Where the power plug is screwed onto a motor, coolant must not reach the contacts. Please design the soft seal between plug and socket.

Datum: the centre of the socket, on the top face of its base. A contact block, 12.4 wide and 12.2 long with 0.5 corners, rises 3.2 from that face. Two screw towers stand left and right of it, their inner faces 16 apart. To the rear, the base has a round bulge 13 across, centred 3.8 from the middle, and the seal should cover it. The plug presses down from above. The seal has to stay on the block when the plug is pulled off. Coolant splash, 0 to 40 °C; 20,000 a year.

A flat seal pressed between two faces needs no mould: it is cut with a steel-rule die from NBR sheet, which stands up to oily coolant.

The opening is 11.8 x 11.6, so it has to stretch 0.6 over the block in each direction. That grip is meant to keep it in place when the plug comes off, without glue. Outside it is 15.0 square as cut and 15.6 once stretched over the block, which leaves 0.2 to each tower and a sealing band of 1.6 or more round the block. At the rear a round tab follows the base's bulge. It reaches 10.0 as cut, and the stretch moves it out by 0.3, to the bulge's edge at 10.3.

The stretch is that large because a steel-rule die holds rubber to about ±0.25. An opening only 0.2 smaller than the block could come out 12.45 wide, sit loose on the 12.4 block and leave with the plug. With 0.6, the stretch is still 0.35 at the worst cut.

The sheet is 1.5 thick. That is less than half the block's height, so the block still stands 1.7 above the rubber to guide the plug.

The part in OpenSCAD (millimetres):

```openscad
// Socket collar.

$fn = 96;

block_w = 12.4;
block_l = 12.2;
// Sizes as cut; on the block the outside grows by the stretch, and the tab moves out by half of it
collar_w = 15;
collar_t = 1.5;
collar_tab_d = 13;
collar_tab_out = 10;
collar_stretch = 0.6;  // the die may take 0.25 of it
corner_r = 0.5;

eps = 0.01;

module rounded_rectangle(w, l, r) {
    offset(r = r)
        square([w - 2 * r, l - 2 * r], center = true);
}

module collar() {
    difference() {
        linear_extrude(height = collar_t)
            union() {
                rounded_rectangle(collar_w, collar_w, corner_r);
                translate([0, collar_tab_out - collar_tab_d / 2])
                    circle(d = collar_tab_d);
            }
        translate([0, 0, -eps])
            linear_extrude(height = collar_t + 2 * eps)
                rounded_rectangle(block_w - collar_stretch, block_l - collar_stretch, corner_r);
    }
}

collar();
```
